This is the wall of the dry room in a student underwater vehicle. Students must see the electronics and any water through it.

- Outside pressure: 1.01 MPa, at 100 m in the sea.
- Each end receives a plug with a spigot 102.3 mm across and 20 long. Two O-rings of 3.5 mm cord lie in grooves 97 mm across at the bottom and 4.8 wide, centred 6 and 14 mm from the plug's shoulder.
- The shoulders are 114.3 mm across and stand 298 mm apart.
- Two cradles and straps hold it on an outside diameter of 114.3.
- The electronics inside reach 50.2 mm from the axis.
- It is slid off and on for every battery change.
- 0 to 40 °C; 200 a year.

Clear and round under outside pressure points to cast acrylic tube, 114.3 x 101.6 mm, sawn and faced to 298. The bore clears the electronics by a nominal 0.6 mm.

With a wall of 6.35 mm, an endless pipe of this section buckles at about 2 x 3,000 / 0.86 x (6.35 / 108)³ = 1.4 MPa, against 1.01. The plugs support the ends and add to that. Hoop stress is 9 MPa, and 10 where the ends are bored.

Cast stock varies by some 0.8 mm in the bore, too much for O-rings. Each end is therefore bored to 102.6 mm over 22 mm, which covers the whole spigot. The groove is then 2.8 mm deep to the wall, and squeezes the 3.5 mm cord by 20%. A 1.5 mm chamfer at the mouth leads the rings in without cutting them, and a 2 mm ramp joins the bored land to the raw bore.

CAD program (CadQuery, mm):

```python
"""Tube."""

import cadquery as cq

TUBE_D, TUBE_BORE, TUBE_LENGTH, TUBE_LEAD = 114.3, 101.6, 298, 1.5
LAND_D, LAND, LAND_RAMP = 102.6, 22, 2  # cast tube strays by 0.8, so each end is bored for its rings

land = LAND_D / 2
end = [(TUBE_BORE / 2, LAND + LAND_RAMP), (land, LAND), (land, TUBE_LEAD), (land + TUBE_LEAD, 0), (TUBE_D / 2, 0)]

# A half section in (r, z), to be revolved about Z.
result = (
    cq.Workplane("XZ")
    .polyline(end + [(r, TUBE_LENGTH - z) for r, z in reversed(end)])
    .close()
    .revolve(360, (0, 0, 0), (0, 1, 0))
)
```
